A lift's drive electronics sit on the flat back of a robot's column and need a cover against touch and dust, 120 a year. Seen from behind, about the middle of the board: the board is 44 x 50 mm with cables looping up to 33 mm off the column; a braking resistor unit, 30 mm wide and 16 mm high, reaches from 29 to 75 mm above the middle and gives off up to 25 W in bursts. Two cable bushes, 15.5 mm across, lie 30 mm to the right, 33 mm up and 27 mm down. M3 nuts wait in the column's skin 24 mm left and 65 mm up, and 24 mm right and 65 mm down; a guard pane stands 128 mm behind.

Heat and cable room set this shape. The hood is 84 mm wide and 182 mm high, which clears the bushes by 1.7 mm at the side. It is 34 mm deep at the foot and swells to 59 mm near the top, above the resistor unit.

At this volume I print it in ABS, standing on its rim with supports, rather than pay for a mould. Walls are 2.5 mm at the sides, about 3 mm at the face and 2.6 to 4.1 mm at the two ends. The edges of both sides are rounded to 8 mm; the three that run across the hood stay sharp.

Two columns run from the face down to the rim at the nuts. They are hollow down to the last 4 mm, so short M3 screws clamp solid plastic against the column and a driver reaches them from outside. Fourteen slots, 30 x 3.5 mm at 9 mm pitch, let warm air out, from 36 mm below the middle to 81 mm above it; they are too narrow for a finger. Nine slots about the middle would end 38 mm up, while the resistor unit reaches up to 75 mm, and its warm air would be trapped in the top of the hood. The highest slot passes through the sloping top. Its floor reaches 2 mm further in than its upper edge, so dust that falls straight down lands on the floor and not in the hood.

CAD program (build123d, mm):

```python
"""Drive cover."""

import math
from functools import cache
from build123d import *

CLEAR = {2: 2.4, 2.5: 2.9, 3: 3.4, 4: 4.5, 5: 5.5, 6: 6.6, 8: 9}
COUNTERBORE = {2.5: 5, 3: 6, 4: 8, 5: 9.5, 6: 11, 8: 14}
DRIVE_COVER_H = 182
DRIVE_COVER_W = 84
DRIVE_COVER_D = 58
DRIVE_SCREW_PITCH = 130
HEAD_WALL = 2.5
UP = (0, 0, 1)
HANGS = (Align.CENTER, Align.CENTER, Align.MAX)


def facing(out, points):
    """A place at each point, with its z along out."""
    return [Plane(p, z_dir=out).location for p in points]


def grid(pitch_x, pitch_y, z, x=0, y=0):
    return [(x + i * pitch_x / 2, y + j * pitch_y / 2, z) for i in ((1, -1) if pitch_x else (0,)) for j in ((1, -1) if pitch_y else (0,))]


def drilled(out, points, diameter, depth):
    with Locations(*facing(out, points)):
        Cylinder(diameter / 2, depth, align=HANGS, mode=Mode.SUBTRACT)


def counterbored(out, points, size, depth, sink):
    drilled(out, points, CLEAR[size], depth)
    drilled(out, points, COUNTERBORE[size], sink)


DRIVE_COVER_SCREWS = grid(0, DRIVE_SCREW_PITCH, 0)
DRIVE_X = 24  # how far each screw stands to the side of the middle


def drive_cover_body(wall):
    high, deep = DRIVE_COVER_H / 2 - 1.3 * wall, DRIVE_COVER_D - wall
    with BuildPart() as body:
        with BuildSketch(Plane.YZ):
            with BuildLine():
                Polyline((high - 14, deep), (high, deep - 22), (high - 8, -wall), (-high, -wall), (-high, deep - 24))
                RadiusArc((-high, deep - 24), (high - 14, deep), 420)
            make_face()
        extrude(amount=DRIVE_COVER_W / 2 - wall, both=True)
        fillet(body.edges().filter_by(lambda e: abs(e.center().X) > 1 and e.center().Z > 1), 8 - wall)
    return body.part


DRIVE_SCREW_SPOTS = [(-math.copysign(DRIVE_X, y), y, 0) for _, y, _ in DRIVE_COVER_SCREWS]


@cache
def make_drive_cover():
    """Its rim lies on z = 0, with y up the column."""
    with BuildPart() as cover:
        add(drive_cover_body(0))
        add(drive_cover_body(HEAD_WALL), mode=Mode.SUBTRACT)
        for spot in DRIVE_SCREW_SPOTS:
            add((Pos(spot) * Solid.make_cylinder(5.5, DRIVE_COVER_D)) & drive_cover_body(1))
        counterbored(UP, [(x, y, 2 * DRIVE_COVER_D) for x, y, _ in DRIVE_SCREW_SPOTS], 3, 2 * DRIVE_COVER_D, 2 * DRIVE_COVER_D - 4)
        with BuildSketch(Plane.XY.offset(20)), Locations((0, 22.5)), GridLocations(0, 9, 1, 14):  # up past the top of the resistor unit
            SlotOverall(30, 3.5)
        extrude(amount=DRIVE_COVER_D, mode=Mode.SUBTRACT)
    return cover.part


result = make_drive_cover()
```
